Laboratory staff lift the aluminium rotor off our centrifuge to clean it. This part sits on the motor's shaft and centres, drives and holds that rotor. Heights count from the top of the motor's boss.

The shaft is 14 mm in diameter and ends at 28 mm, with a 5.1 mm cross hole at 22 mm. The rotor's lower face is at 11 mm. Its bore there is 28 mm and narrows upward by 1 in 5 on the diameter. An M10 nut seats on the rotor at 35 mm; it has 16 mm of thread and is tightened to 6 N·m. The rotor's underside has a slot across the axis, 6 mm wide, 42 mm long and 15 mm deep, for a driver.

Running torque is up to 750 W/419 rad/s = 1.8 N·m at 4,000 rpm. Holding the rotor must also hold the shaft while the nut is turned. Expect spilled samples and 70% ethanol. Quantity: 1,000 a year.

The cone and the stud that pulls the rotor onto it should share one axis, so I turn both from one bar. Stainless 17-4PH stands spills and ethanol, and is harder than the aluminium rotor that is pushed onto it again and again.

The taper follows the rotor's bore and ends 2 mm below the nut's seat. The nut therefore presses on the rotor and never on the cone. Above it stands 10 mm of M10 thread behind a 7.8 mm relief. With a friction factor of 0.2, 6 N·m pulls with 6/(0.2 x 0.01) = 3,000 N, or 63 MPa in the relief.

A 14 mm bore, reamed 26 mm deep, goes over the shaft with retaining compound. The lower end stays 2 mm clear of the motor's boss.

A cross hole of 4.98 mm grips a 5 x 36 mm dowel pin, which also passes through the shaft. It stands out 5 mm on each side into the rotor's slot, so rotor and shaft can turn against each other only by the slot's 1 mm of play.

The part in build123d (millimetres):

```python
"""Drive cone. A dry cone and an M10 stud. It sits on the end of the motor's shaft; a pin through both stands out as the rotor's dog.
Here z = 0 is the cone's lower end, 2 mm above the motor's boss. CONE_Z, DOG_Z and PIVOT_Z count from the bench, 172 mm below the top of the boss."""

from build123d import *

CONE_Z, CONE_R, TAPER, STUD_L = 174, 14, 0.1, 13  # 1 in 5 on the diameter
SHAFT_D = 14
SHAFT_SEAT = 26
DOG_D = 5
DOG_Z = 194
PIVOT_Z = 203
CROSS_H = 40
CROSS_Z = PIVOT_Z - CROSS_H / 2
NUT_SEAT = 24
CONE_END = CROSS_Z - CONE_Z + NUT_SEAT - 2


def outline(*corners):
    """A face through corners (x, y) or (x, y, radius)."""
    with BuildSketch() as face:
        Polygon(*[c[:2] for c in corners], align=None)
        for x, y, radius in (c for c in corners if len(c) == 3):
            fillet(face.vertices().sort_by_distance((x, y, 0))[0], radius)
    return face.sketch


def turned(*corners):
    """A body of revolution through corners (r, z) or (r, z, radius)."""
    with BuildPart() as body:
        with BuildSketch(Plane.XZ):
            add(outline(*corners))
        revolve(axis=Axis.Z)
    return body.part


def holes(points, d, depth=None, plane=Plane.XY):
    """Holes square to a plane: depth to each side of it, or right through."""
    with Locations(plane), Locations(*[tuple(p)[:2] for p in points]):
        Hole(d / 2, depth)


seat, wide, end = CROSS_Z - CONE_Z, CONE_R + 3 * TAPER, CONE_END
with BuildPart() as cone:
    add(turned((SHAFT_D / 2, 0), (wide, 0), (wide, seat - 3), (CONE_R - (end - seat) * TAPER, end), (3.9, end), (3.9, end + 3), (5, end + 3),
               (5, end + STUD_L - 1), (4, end + STUD_L), (0, end + STUD_L), (0, SHAFT_SEAT), (SHAFT_D / 2, SHAFT_SEAT)))
    holes([(0, DOG_Z - CONE_Z)], DOG_D - 0.02, plane=Plane.YZ)

result = cone.part
```
